- Series inductor of an RF matching network: about 1.2 µH at 13.56 MHz.
- Current: 22 A rms continuously, from 1,000 W into 2 ohm. One end reaches 3 kV peak.
- Datum, mm: x from the box's centre line, y from its front, z from the chamber plate.
- Terminals: two flat faces at y = 82 that face the front, at (x, z) = (-48, 100) and (48, 40). The first has an M5 thread. The second is a 2 mm strap with a 5.5 mm hole, over an M5 thread that begins at y = 84. The part must bridge them and carry its own weight.
- Earthed surroundings: fan shield at y = 28.5, side walls at x = ±108, floor at z = 2, roof at z = 138. Air gap 1 mm per kV peak, 5 mm at least.
- Capacitor bodies begin at y = 90 behind the terminals.
- Cooling: fan-driven air at up to 40 °C, no water.
- Yearly quantity: 200.

At 13.56 MHz the current runs in a skin of about 0.02 mm, so a solid bar gains nothing over tube. The coil is 6.35 x 1 copper tube, wound on a mandrel and silver plated. It is stiff enough to hang on its two terminals.

Ten turns of 40 mm mean diameter over 96 mm give 1.38 µH by Wheeler's formula. Crowding of the current toward the inside of the turns should bring that to about 1.2 µH, to be measured. The 96 mm length equals the distance between the terminals in x, so no extra straps are needed. The bend radius of 20 is just over three tube diameters, which the tube takes without flattening.

The 9.6 pitch leaves 3.25 mm between turns for the air. The front of the coil stays 9.3 mm from the fan shield.

Each end is a straight leg of 37 mm, whose last 18 mm are pressed into a lug 2 thick and 9.4 wide, with a 5.5 mm hole. A 1.5 mm hole through each leg lets the plating bath be flushed out.

CAD program (CadQuery, mm):

```python
"""Coil. The origin is the middle of the winding's axis, at (0, 61, 70) from the brief's datum; the axes point the same way."""

from math import pi
import cadquery as cq

SHEET = 2
M5_CLEAR = 5.5
TUNE, LOAD = (-48, 100), (48, 40)  # capacitor axes (x, z)
TUBE, TUBE_WALL, COIL_RADIUS, TURNS, LUG, LUG_HOLE = 6.35, 1, 20, 10, 18, 7
DRAIN, DRAIN_AT = 1.5, 27.5  # the plating bath is flushed out here
COIL_LONG, COIL_LEG = LOAD[0] - TUNE[0], (TUNE[1] - LOAD[1]) / 2 + LUG_HOLE


def at_x(x):
    """A plane across x; its coordinates are (y, z)."""
    return cq.Plane.named("YZ", (x, 0, 0))


def punches(plane, centres, diameter, reach=SHEET):
    """Cutters for round holes, reaching equally far to both sides of the plane."""
    return cq.Workplane(plane).pushPoints(centres).circle(diameter / 2).extrude(reach, both=True)


round_end = COIL_LEG - LUG - 1.2 * TUBE
lug_wide = pi * (TUBE - TUBE_WALL) / 2 + TUBE_WALL

# the flattened end: a slot-shaped section around its centre line
half_line = lug_wide / 2 - TUBE_WALL
centre_line = cq.Wire.makePolygon(
    [cq.Vector(-half_line, 0, 0), cq.Vector(0, 0, 0), cq.Vector(half_line, 0, 0)]
)
lug = (
    cq.Face.makeFromWires(centre_line.offset2D(TUBE_WALL)[0])
    .clean()
    .moved(cq.Location(cq.Vector(0, 0, COIL_LEG - LUG)))
)
tube_end = cq.Wire.makeCircle(TUBE / 2, cq.Vector(0, 0, round_end), cq.Vector(0, 0, 1))

leg = (
    cq.Workplane("XY")
    .circle(TUBE / 2)
    .extrude(round_end)
    .union(cq.Workplane(obj=cq.Solid.makeLoft([tube_end, lug.outerWire()])))
    .union(cq.Workplane(obj=cq.Solid.extrudeLinear(lug, cq.Vector(0, 0, LUG))))
    .cut(punches("XZ", [(0, COIL_LEG - LUG_HOLE)], M5_CLEAR))
    .cut(punches("XZ", [(0, COIL_LEG - DRAIN_AT)], DRAIN, TUBE))
    .cut(cq.Workplane("XY").circle(TUBE / 2 - TUBE_WALL).extrude(round_end))
)

pitch = COIL_LONG / TURNS
path = cq.Wire.makeHelix(pitch, pitch, COIL_RADIUS, lefthand=True)
turn = (
    cq.Workplane("XZ")
    .center(COIL_RADIUS, 0)
    .circle(TUBE / 2)
    .circle(TUBE / 2 - TUBE_WALL)
    .sweep(path, isFrenet=True)
)

coil = cq.Workplane("XY")
for k in range(TURNS):
    place = at_x(k * pitch - COIL_LONG / 2).location
    coil = coil.union(cq.Workplane(obj=turn.val().moved(place)))
coil = coil.union(leg.translate((-COIL_LONG / 2, COIL_RADIUS, 0)))
coil = coil.union(
    leg.rotate((0, 0, 0), (1, 0, 0), 180).translate((COIL_LONG / 2, COIL_RADIUS, 0))
)

result = coil
```
